This part holds a 6.5 kg ceiling fan to a ceiling box by two #10-32 screws 89 mm apart on the y axis, and must take a pull of 450 N and a torque of 1.5 N m from a 50 mm ball centred 48.2 mm below the ceiling; the ball's 26.9 mm rod has to enter sideways along x, and the ball has two upright grooves on the y axis, 6 mm wide, with floors 17 mm from the centre. A canopy, 152 mm wide inside at the ceiling and 98 mm at its floor, 62.2 mm down, hangs on two M4 screws 29.3 mm from the centre at 45 and 225 degrees from x. An 87 x 52 x 29.5 mm power supply is fixed by two M3 screws, 40 mm apart and 15.7 mm below the ceiling, in its long face at y = -32 mm, and an M4 earth screw and an M3 cable clip need places too; 50,000 are made a year, for dry rooms.

One strip of 2.5 mm DC01, stamped, bent into a U with feet and zinc-plated, does all these jobs. The arms stand 64 mm apart inside, so the supply fits between them. Slots in the feet start at the 89 mm pitch and run out to 110 mm for wider boxes.

The ball sits in a 60-degree cone cut from 44.5 down to 42.5 mm; it touches at 50 × cos 30° = 43.3 mm, inside that band. A 28 mm gap lets the rod in. Tabs 5 mm wide, bent in from the arms, reach the grooves and take 1.5 N m / 46 mm = 33 N each.

Raised collars make the M4 threads 4 mm long. At 450 N each foot's bend sees 225 × 11.25 / 69 = 37 MPa. The seat's edge is the weak spot: an estimated 200 to 230 MPa, at the yield of DC01, to be tested.

CAD program (FreeCAD, mm):

```python
"""Bracket. The origin is on the ball's axis at the underside of the floor, with z upward; the ceiling is at z = 62.2.
Constants that begin with Z_ are heights in the whole fan."""

from math import cos, radians, sin, tan
import FreeCAD as App
import Part
from FreeCAD import Vector

M3 = 3.4
TAP_COLLAR = {3: 1, 4: 1.5}  # drawn round each tapped hole in sheet, for a thread one diameter long
SHEET = 0.8
CANOPY_H = 62
Z_CANOPY = 340
Z_CEILING = Z_CANOPY + CANOPY_H + 1  # the canopy's rim stays clear of the ceiling
BRACKET_T, BRACKET_W, BEND_R, ARM_Y, FOOT_Y, ROD_GAP = 2.5, 66, 2.5, 32, 64, 28
Z_BRACKET = Z_CANOPY + SHEET
BRACKET_H = Z_CEILING - Z_BRACKET
BOX_PITCH, BOX_SLOT_W = 89, 6  # the two #10-32 screws of a fan-rated 4-inch box
BOX_SLOT = BOX_PITCH / 2, 55  # the slots run outward from there, for wider boxes and ceiling plugs
SEAT_D, SEAT_TOP_D, SEAT_CONE = 42.5, 44.5, 60  # the ball lies in the middle of this cone, which is cut and not coined
BALL_R = 25
BALL_UP = BRACKET_T + BALL_R / sin(radians(SEAT_CONE / 2)) - SEAT_TOP_D / 2 / tan(radians(SEAT_CONE / 2))
TAB_W, TAB_TIP, TAB_ROOT_W, TAB_STEP, TAB_SLOT = 5, 21, 14, 26.5, 3
TAB_ROOT = BALL_UP - BRACKET_T / 2 - BEND_R
TAB_WINDOW = 17
SUPPLY_UP = 46.5
SUPPLY_PITCH = 40
EARTH_UP = 40
CLAMP_X = -22
CLAMP_UP = 41


def profile(points, width):
    """A (y, z) outline extruded to a width centred on x = 0."""
    outline = [Vector(-width / 2, py, pz) for py, pz in points]
    return Part.Face(Part.makePolygon(outline + outline[:1])).extrude(Vector(width, 0, 0))


def bend(body, corners, radius):
    """Fillets on the edges along x at the (y, z) corners."""
    middles = [Vector(0, cy, cz) for cy, cz in corners]
    edges = [e for e in body.Edges if any((e.CenterOfMass - m).Length < 0.01 for m in middles)]
    return body.makeFillet(radius, edges)


def tapped(body, places, out, d, sheet):
    """Tapped holes with their collars, at places on the face that the collars stand on."""
    for place in places:
        body = body.fuse(Part.makeCylinder((d + sheet) / 2, TAP_COLLAR[d], place, out))
        body = body.cut(Part.makeCylinder(d / 2, 2 * sheet, place - out * sheet, out))
    return body


t, top = BRACKET_T, BRACKET_H
y = ARM_Y + t
up = Vector(0, 0, 1)

# one on each arm: they take the motor's torque as a couple, with no push toward the gap
tab = profile([
    (ARM_Y, TAB_ROOT - 1),
    (y, TAB_ROOT - 1),
    (y, BALL_UP + t / 2),
    (TAB_STEP, BALL_UP + t / 2),
    (TAB_STEP, BALL_UP - t / 2),
    (ARM_Y, BALL_UP - t / 2),
], TAB_ROOT_W)
tab = bend(tab, [(ARM_Y, BALL_UP - t / 2)], BEND_R)
tab = bend(tab, [(y, BALL_UP + t / 2)], BEND_R + t)
tab = tab.fuse(Part.makeBox(TAB_W, TAB_STEP - TAB_TIP, t, Vector(-TAB_W / 2, TAB_TIP, BALL_UP - t / 2)))

bracket = profile([
    (-FOOT_Y, top),
    (-ARM_Y, top),
    (-ARM_Y, t),
    (ARM_Y, t),
    (ARM_Y, top),
    (FOOT_Y, top),
    (FOOT_Y, top - t),
    (y, top - t),
    (y, 0),
    (-y, 0),
    (-y, top - t),
    (-FOOT_Y, top - t),
], BRACKET_W)
# the insides of the bends, then the outsides
bracket = bend(bracket, [(-ARM_Y, t), (ARM_Y, t), (-y, top - t), (y, top - t)], BEND_R)
bracket = bend(bracket, [(-y, 0), (y, 0), (-ARM_Y, top), (ARM_Y, top)], BEND_R + t)

window_w = TAB_ROOT_W + 2 * TAB_SLOT
bracket = bracket.cut(
    Part.makeBox(window_w, 2 * FOOT_Y, TAB_WINDOW, Vector(-window_w / 2, -FOOT_Y, TAB_ROOT))
)
bracket = bracket.fuse(tab).fuse(tab.rotated(Vector(0, 0, 0), up, 180))

seat_depth = (SEAT_TOP_D - SEAT_D) / 2 / tan(radians(SEAT_CONE / 2))
bracket = bracket.cut(Part.makeCylinder(SEAT_D / 2, t))
bracket = bracket.cut(
    Part.makeCone(SEAT_D / 2, SEAT_TOP_D / 2, seat_depth, Vector(0, 0, t - seat_depth))
)
bracket = bracket.cut(
    Part.makeBox(BRACKET_W, ROD_GAP, t, Vector(-BRACKET_W, -ROD_GAP / 2, 0))
)

canopy_screws = [
    Vector(29.3 * cos(radians(a)), 29.3 * sin(radians(a)), t) for a in (45, 225)
]
bracket = tapped(bracket, canopy_screws, up, 4, t)

near, far = BOX_SLOT
r = BOX_SLOT_W / 2
slot = Part.Face(Part.Wire([
    Part.LineSegment(Vector(r, near, top), Vector(r, far, top)).toShape(),
    Part.Arc(Vector(r, far, top), Vector(0, far + r, top), Vector(-r, far, top)).toShape(),
    Part.LineSegment(Vector(-r, far, top), Vector(-r, near, top)).toShape(),
    Part.Arc(Vector(-r, near, top), Vector(0, near - r, top), Vector(r, near, top)).toShape(),
])).extrude(Vector(0, 0, -t))
bracket = bracket.cut(slot).cut(slot.rotated(Vector(0, 0, 0), up, 180))

for x in (-SUPPLY_PITCH / 2, SUPPLY_PITCH / 2):
    bracket = bracket.cut(
        Part.makeCylinder(M3 / 2, t, Vector(x, -ARM_Y, SUPPLY_UP), Vector(0, -1, 0))
    )

for x, z, d in ((0, EARTH_UP, 4), (CLAMP_X, CLAMP_UP, 3)):
    bracket = tapped(bracket, [Vector(x, ARM_Y, z)], Vector(0, -1, 0), d, t)

result = bracket.removeSplitter()
Part.show(result)
```
